Samples of dilute acid run through this tube into open test tubes. It hangs in a plastic bar that moves up and down; heights here count from the bar's underside. Its upper end butts against a fitting at +20 mm and is sealed by a ferrule for 2.1 mm tube, and it passes down through a 2.2 mm hole. The mouths of the test tubes lie 134.8 mm below the bar when it is up and 74.8 mm when it is down. Up, the needle must clear them as they move past; down, it must reach inside. Each channel delivers 0.5 mL/s and should keep back as little liquid as possible. Six per machine make 900 a year.

The ferrule fixes the outside at 2.1 mm, which leaves length, bore and material. The material is 316 capillary tube, passivated after cutting, since the samples are acidic and must not pick up metal.

The tip belongs near the middle of the 60 mm between the two positions of the tube mouths. A length of 123.5 mm puts it 103.5 mm below the bar: 31 mm clear of the mouths when up and 29 mm inside when down.

A 0.5 mm wall gives a 1.1 mm bore. At 0.5 mL/s the loss along the needle is under 0.02 bar, and it holds only about 0.12 mL. A thinner wall would hold more and dent more easily under the ferrule. Both ends are sawn square, because the upper one butts against the fitting, and are deburred inside and out before the tube is passivated: a burr would catch in the 2.2 mm hole, score the ferrule and narrow the bore. There is nothing else to machine.

CAD program (OpenSCAD, mm):

```openscad
// Long collection needle; z = 0 at its upper end, 20 mm above the bar's underside, and the tube runs down from there.

$fn = 96;

PLATE = 9.53;
COLLECT_WALL = 0.5;
YOKE_Z = 334;
NEEDLE_BAR = [252, 20, 15];
COLLECT_TIP = 240;
NEEDLE_BAR_Z = YOKE_Z + PLATE;
COLLECT_D = 2.1;
FITTING_STEP = 11;
FITTING_STUD = 7.5;
FITTING_GAP = 1.5;
eps = 0.01;

module needle_tube(d, wall, length) {
    translate([0, 0, -length])
        difference() {
            cylinder(d = d, h = length);
            translate([0, 0, -eps])
                cylinder(r = d / 2 - wall, h = length + 2 * eps);
        }
}

rise = FITTING_STEP;

needle_tube(COLLECT_D, COLLECT_WALL, NEEDLE_BAR_Z + NEEDLE_BAR[2] + rise + FITTING_GAP - FITTING_STUD - COLLECT_TIP);
```
